The torque clutch in our electric screwdriver is loaded by one coil spring, but it presses on three separate pins. We need the part between them that shares the force out.

The three hardened pins are 3 mm across with flat ends, evenly spaced at 13 mm radius round a smooth steel nose of 18 diameter. Their lower ends are the datum. The spring comes up from below, 24 outside with 2.25 wire. A turning cap of 30.6 bore surrounds everything. You have up to 5 mm of height.

Each time the clutch slips, the pins knock the part down by 0.8 and the spring returns it, with up to 36 N. That happens with every screw, at 12 a minute, all day. It must not jam on the nose or rub the cap. Make it for 400 screwdrivers a year, one in each.

A flat ring does this. The pins' outer edges lie at 14.5 mm radius, so I make the ring 29.4 across: its edge at 14.7 still backs each pin fully and stays 0.6 clear of the cap. The bore is 18.2, which guides the ring on the 18 mm nose with 0.1 play all round.

The spring pushes at about 10.9 mm mean radius and the pins at 13, so the ring is bent slightly between them. At 36 N, 3 mm of steel is ample, and it leaves height to spare.

Wear decides the material. Each pin brings about 12 N onto the same small spot thousands of times a day, and a dent there would change the set torque. I turn the ring from C45 and harden it to 48 HRC in oil. Tumbling then takes off the sharp edges that could catch on the nose, and it is blackened.

The model, in OpenSCAD:

```openscad
// Pressure ring. z runs up, and the pins' lower ends lie at z = 380, on the ring's top face.

$fn = 96;

NOSE_D = 18;
RING_D = 30;
BALL_D = 3;
BALL_Z = 391.5;
PUSH_PIN = [3, 10];
PRESSURE_RING_Z = [BALL_Z - BALL_D / 2 - PUSH_PIN[1] - 3, BALL_Z - BALL_D / 2 - PUSH_PIN[1]];

translate([0, 0, PRESSURE_RING_Z[0]])
    linear_extrude(PRESSURE_RING_Z[1] - PRESSURE_RING_Z[0])
        difference() {
            circle(d = RING_D - 0.6);
            circle(d = NOSE_D + 0.2);
        }
```
